Inside each soft fingertip of a robot hand is a metal core of two identical pieces that meet on the mid-plane; design one of them. It turns ±90° about a 3 mm pin, with stops at ±92°, and the fingertip ends 32 mm from that axis. Along the axis, counted from the mid-plane, the last link's bush ends at 4.45, its boss of 4.1 mm radius runs from 4.6 to the cheek at 6, and a stop tooth 1.4 wide reaches in to 3.4, at 3.3 mm radius; seen from outside, its round ends are centred 40° and 60° clockwise from the last link's line. A 0.8 mm rope, which reaches this piece 5.15 mm from the mid-plane, turns it at 5.6 mm radius; it ends in an M1.6 stud 11 mm long, which two nuts, 3.2 across flats, must tension with the finger assembled. Allow for 229 N in the rope, which can arise when the curled fingertip is pushed at its end. A touch sensor 0.8 thick and 6 wide wraps over the core's two faces and nose, under a rubber cap 15.4 mm thick at its base. 2,000 a year are wanted.

The rope needs a drum, and there is room for one only round the last link's boss. So the drum is a ring, 4.25 to 5.2 mm in radius, that stands out from the hub to 5.85 mm and clears the cheek by 0.15.

From the drum the rope runs to a lug on the tang, 2 mm thick and 4.4 wide. A slot of 2.1 mm on each side lets a spanner turn the nuts once the cap is off. At 229 N, pulling 1.95 mm above the slots' floor, the lug's root, which is as wide as the tang, bends with about 75 MPa.

The tang is 9 mm thick and tapers to a round nose 26.7 mm out, so the sensor folds over it without a crease and rubber is left in front. The hub is 13 mm across and ends at 4.4 mm, with a groove for the stop tooth.

Each piece is milled. Two pegs and two M1.6 screws, one of each from either piece, join it to the same piece turned over.

The model, in build123d:

```python
"""Tip half."""

from functools import cache
from math import degrees
from build123d import *

PITCH = {1.6: 0.35, 2: 0.4, 2.5: 0.45, 3: 0.5, 4: 0.7, 5: 0.8, 12: 1}
CLEAR = {1.6: 1.8, 2: 2.2, 2.5: 2.7, 3: 3.4, 4: 4.5, 5: 5.3, 6: 6.6, 12: 12.2}
HEAD = {1.6: 3, 2: 3.8, 2.5: 4.5, 3: 5.5, 4: 7, 6: 10}  # ISO 4762
LEAD_IN = 0.3
CORD = 0.8
STUD_L = 11
STUD_WAY = 1.7
SLIP_BORE = 3.02
TIP = 32
LINK_W = 16
LINK_T = 13
HUB_R = 6.5
DRUM_R = 5.6
DISC_Z1 = 4.4
TIP_DRUM_Z0, TIP_DRUM_Z1, TIP_DRUM_BORE_R, TIP_LANE_R = 3.9, 5.85, 4.25, 6.8  # the drum's two ends and its bore, and the outside of the rope's lane
ROPE_LEAN, LUG_AT, LUG_T, LUG_W, NUT_SLOT, NUT_FLOOR = 17, 15, 2, 4.4, 2.1, 2.4  # after a dead turn the rope runs to a lug on the tang
STOP_R, STOP_W, STOP_H, STOP_ARC, STOP_ANGLE, STOP_PLAY = 3.3, 1.4, 1.2, 10, -50, 0.1  # a tooth on each cheek runs in a groove of the hub
PEG_D = 1.5
PEG_H = 0.8
TIP_GROOVE, TANG_X0, TANG_T, TIP_SCREW, TIP_SEAT_Z = 1.8, 8.3, 9, (10.2, 2.1), 2.8
TANG_TAPER_X, TANG_APEX, TANG_NOSE, TANG_BLEND = 17, 34, 2.5, 8
TRAVEL = 92
CUT = Mode.SUBTRACT
ON_BASE, UNDER = (Align.CENTER, Align.CENTER, Align.MIN), (Align.CENTER, Align.CENTER, Align.MAX)


def facing(points, z, up=1):
    return [Plane((x, y, z), (1, 0, 0), (0, 0, up)) for x, y in points]


def span(x0, x1, y0, y1):
    return Polygon((x0, y0), (x1, y0), (x1, y1), (x0, y1), align=None)


def revolved(profile):
    with BuildPart() as body:
        with BuildSketch(Plane.XZ):
            with BuildLine():
                Polyline(profile, close=True)
            make_face()
        revolve()
    return body.part


@cache
def bore(d, depth, mouth=None):
    """The room of a hole below z = 0, with a lead-in or countersink that is `mouth` across."""
    r, top = d / 2, (mouth or d + 2 * LEAD_IN) / 2
    return revolved([(0, 0), (top, 0), (r, r - top), (r, -depth), (0, -depth)])


@cache
def tapped(d, depth):
    """The room of a blind thread below z = 0, with its tap drill two pitches deeper."""
    r, core, end = d / 2, (d - PITCH[d]) / 2, depth + 2 * PITCH[d]
    return revolved([(0, 0), (r, 0), (r, -depth), (core, -depth), (core, -end), (0, -end)])


def tube(d, hole, length):
    return revolved([(hole / 2, 0), (d / 2, 0), (d / 2, length), (hole / 2, length)])


def arc_slot(r, middle, half_angle, width):
    return SlotArc(Edge.make_circle(r, start_angle=middle - half_angle, end_angle=middle + half_angle), width)


GROOVE_W = STOP_W + 2 * STOP_PLAY
GROOVE_ARC = STOP_ARC + TRAVEL - degrees(STOP_PLAY / STOP_R)


def stop_groove():
    with BuildPart() as groove:
        with BuildSketch(Plane.XY.offset(DISC_Z1)):
            arc_slot(STOP_R, STOP_ANGLE, GROOVE_ARC, GROOVE_W)
        extrude(amount=-STOP_H)
    return groove.part


def closure(screw, peg, seat_z, tap):
    """What is cut from a half so that it can be screwed to its twin, which is the same piece turned over."""
    with BuildPart() as holes:
        with Locations((*screw, seat_z)):
            Cylinder(HEAD[1.6] / 2 + 0.1, LINK_W, align=ON_BASE)
            Cylinder(CLEAR[1.6] / 2, seat_z, align=UNDER)
        with Locations(facing([(screw[0], -screw[1])], 0, -1)):
            add(tapped(1.6, tap))
        with Locations((peg[0], -peg[1])):
            Cylinder(PEG_D / 2 + 0.025, PEG_H + 0.3, align=ON_BASE)
    return holes.part


TIP_PEG = (TIP_SCREW[0] + 8, TIP_SCREW[1])


def tang_outline(grow=0):
    """A bar that tapers to a round nose."""
    with BuildSketch() as outline:
        Polygon((0, -TANG_T / 2), (TANG_TAPER_X, -TANG_T / 2), (TANG_APEX, 0), (TANG_TAPER_X, TANG_T / 2), (0, TANG_T / 2), align=None)
        fillet(outline.vertices().group_by(Axis.X)[1], TANG_BLEND)
        fillet(outline.vertices().group_by(Axis.X)[-1], TANG_NOSE)
        if grow:
            offset(amount=grow)
    return outline.sketch


TIP_STUD_Z = TIP_DRUM_Z0 + CORD / 2 + 0.05
ROPE_RUN = Rot(0, 0, ROPE_LEAN) * Pos(0, -DRUM_R)  # x along the rope, from where it leaves the tip's drum

with BuildPart() as tip:
    extrude(tang_outline(), DISC_Z1)
    Cylinder(HUB_R, DISC_Z1, align=ON_BASE)
    with BuildSketch():
        span(-LINK_T, TANG_X0, -LINK_T, LINK_T)
        Circle(DRUM_R - CORD / 2, mode=CUT)
    extrude(amount=TIP_GROOVE / 2, mode=CUT)
    with Locations((0, 0, TIP_DRUM_Z0)):  # the drum is a ring round the cheek's boss
        add(tube(2 * TIP_LANE_R, 2 * DRUM_R - CORD, DISC_Z1), mode=CUT)
        add(tube(2 * DRUM_R - CORD, 2 * TIP_DRUM_BORE_R, TIP_DRUM_Z1 - TIP_DRUM_Z0))
    with BuildSketch(Plane(ROPE_RUN).offset(DISC_Z1)):  # the lug, a slot for the spanner on each side of it, and the stud's bed
        span(LUG_AT, LUG_AT + LUG_T, -LUG_W / 2, LUG_W / 2)
    extrude(amount=TIP_DRUM_Z1 - DISC_Z1)
    with BuildSketch(Plane(ROPE_RUN).offset(NUT_FLOOR)):
        for start in (LUG_AT - NUT_SLOT, LUG_AT + LUG_T):
            span(start, start + NUT_SLOT, -LINK_T, LINK_T)
    extrude(amount=DISC_Z1, mode=CUT)
    with BuildSketch(Plane(ROPE_RUN).offset(TIP_STUD_Z - STUD_WAY / 2)):
        SlotArc(Edge.make_line((LUG_AT - STUD_L, 0), (TIP, 0)), STUD_WAY)
    extrude(amount=DISC_Z1, dir=(0, 0, 1), mode=CUT)
    add(stop_groove(), mode=CUT)
    with Locations(facing([(0, 0)], 0, -1)):
        add(bore(SLIP_BORE, LINK_W), mode=CUT)
    with Locations(TIP_PEG):
        Cylinder(PEG_D / 2, PEG_H, align=UNDER)
    add(closure(TIP_SCREW, TIP_PEG, TIP_SEAT_Z, DISC_Z1), mode=CUT)

result = tip.part
```
